Background: behind the motor of a robot joint, one part closes the motor space, supports the shaft's rear bearing and carries the brake. Heights are from the housing's face on which it seats, plus towards the brake.

1. Housing: 82 mm bore below the face, 108 mm space above it. M3 threads on a 98 mm circle: four for this part, and four for the studs of circuit-board spacers that stand on it at +5 mm. The studs are 10 mm long.
2. Ball bearing 30 × 42 × 7 mm, from -5.5 to +1.5 mm, free to slide, with a wave spring 1.5 mm high above it.
3. Brake: 72 mm body standing at +5 mm, held by three M3 screws on a 65 mm circle that reach down to -2 mm. Torque 2.7 N m.
4. Motor windings end at -8 mm.
5. A harness passes outside a radius of 46 mm, in a channel 24 mm wide, and the three motor wires pass a quarter turn away, outside 42 mm.
6. 1,800 a year.

The bearing and brake must both run true to the housing, so their seats are turned about one axis. The plate is 6061-T6, then drilled and milled.

An 81.99 mm spigot, 3 mm long, centres it. The 107 mm flange is 5 mm thick, which leaves 5 mm of each spacer's stud for the housing's thread. The 42 mm bearing seat is a sliding fit. It ends in a 2 mm lip that backs the wave spring, so the spring pushes the bearing towards the motor. A short boss carries the seat down to -5.5 mm, 2.5 mm clear of the windings.

On top, a rim 2 mm high and 2 mm thick centres the brake's body. The three brake threads lie over the spigot, where the plate is 8 mm thick; the screws hold in 7 mm of it.

Two notches in the flange let the harness and motor wires past. They start outside the spigot, so its centring surface stays whole.

The part in CadQuery (millimetres):

```python
"""Large rear plate. The housing's face on which it seats is at Z = 23, and +Z points towards the brake."""

import math
import cadquery as cq

LEAD = 0.4  # lead-in chamfer
SNUG = 0.01  # taken off the spigots that centre gear, bearings and encoders
CLEAR = {2: 2.4, 3: 3.4, 4: 4.5, 8: 9}
BRAKE_ANGLES = [30, 150, 270]
PILOT = 3  # length of a spigot
SPRING_ROOM = 1.5
BRAKE_PILOT = 2  # wall and height of the rims that centre the brake


def spread(count, start=0):
    return [start + 360 * k / count for k in range(count)]


class Large:
    """Sizes of a joint module. Z runs along the barrel to the cap, X along the branch; the origin is where they cross."""

    post_circle = 98
    post_angles = spread(4, 45)
    # keyhole coupling
    channel = 24
    channel_floor = 46
    # motor, shaft, brake and encoders
    rear_bore = 82
    chamber = 108
    rear_shoulder = 23
    rear_plate = 5
    plate_angles = spread(4, 25)
    rear_bearing = (30, 42, 7)
    brake_d = 72
    brake_circle = 65
    # drive board and wires
    lead_r = 45
    motor_exit = 270
    motor_pitch = 5

    plate_top = rear_shoulder + rear_plate
    spring_z = plate_top - 2 - SPRING_ROOM
    rear_bearing_z = spring_z - rear_bearing[2]


def polar(r, angle):
    return r * math.cos(math.radians(angle)), r * math.sin(math.radians(angle))


def circle_of(d, angles):
    """Places on a pitch circle."""
    return [polar(d / 2, a) for a in angles]


def steps(*rows):
    """Outline (r, z) through rows of (diameter, z) or (diameter, z, chamfer)."""
    corners = [cq.Vector(row[0] / 2, row[1]) for row in rows]
    points = []
    for k, (row, corner) in enumerate(zip(rows, corners)):
        neighbours = corners[k - 1], corners[(k + 1) % len(rows)]
        points += [corner + (n - corner).normalized() * row[2] for n in neighbours] if len(row) > 2 else [corner]
    return [(p.x, p.y) for p in points]


def lead_groove(m):
    """Way for the phase wires past the rear plate: radial length, width and corner radius, about lead_r - 3."""
    return 12, 2 * m.motor_pitch + 5, 4.2


def rear_plate_outline(m):
    """Carries the rear bearing and its wave spring, and centres the brake"""
    seat, spigot, pilot = m.rear_bearing[1], m.rear_bore - SNUG, m.rear_shoulder - PILOT
    floor, rim, top = m.spring_z + SPRING_ROOM, m.brake_d + 2 * BRAKE_PILOT, m.plate_top + BRAKE_PILOT
    return steps((seat, m.rear_bearing_z, LEAD), (seat + 6, m.rear_bearing_z, LEAD), (seat + 6, pilot), (spigot, pilot, LEAD), (spigot, m.rear_shoulder),
                 (m.chamber - 1, m.rear_shoulder, LEAD), (m.chamber - 1, m.plate_top, 0.3), (rim, m.plate_top), (rim, top, 0.3), (m.brake_d, top, LEAD),
                 (m.brake_d, m.plate_top), (seat - 5, m.plate_top), (seat - 5, floor), (seat, floor))


def plate_notches(m):
    """Angle, inner radius and width of the notches for the harness and the phase wires."""
    return [(0, m.channel_floor - 1, m.channel), (m.motor_exit, m.lead_r - 3.5, lead_groove(m)[1] + 2.5)]


m = Large

plate = (
    cq.Workplane("XZ")
    .polyline(rear_plate_outline(m))
    .close()
    .revolve(360, (0, 0, 0), (0, 1, 0))
    .copyWorkplane(cq.Workplane("XY", origin=(0, 0, m.plate_top)))
    .pushPoints(circle_of(m.post_circle, m.post_angles + m.plate_angles))
    .hole(CLEAR[3])
    .pushPoints(circle_of(m.brake_circle, BRAKE_ANGLES))
    .hole(3)
)

for angle, r, width in plate_notches(m):
    notch = (
        cq.Workplane("XY")
        .box(20, width, m.rear_plate, centered=(True, True, False))
        .edges("|Z")
        .fillet(2)
        .translate((r + 10, 0, m.rear_shoulder))
        .rotate((0, 0, 0), (0, 0, 1), angle)
    )
    plate = plate.cut(notch)

result = plate
```
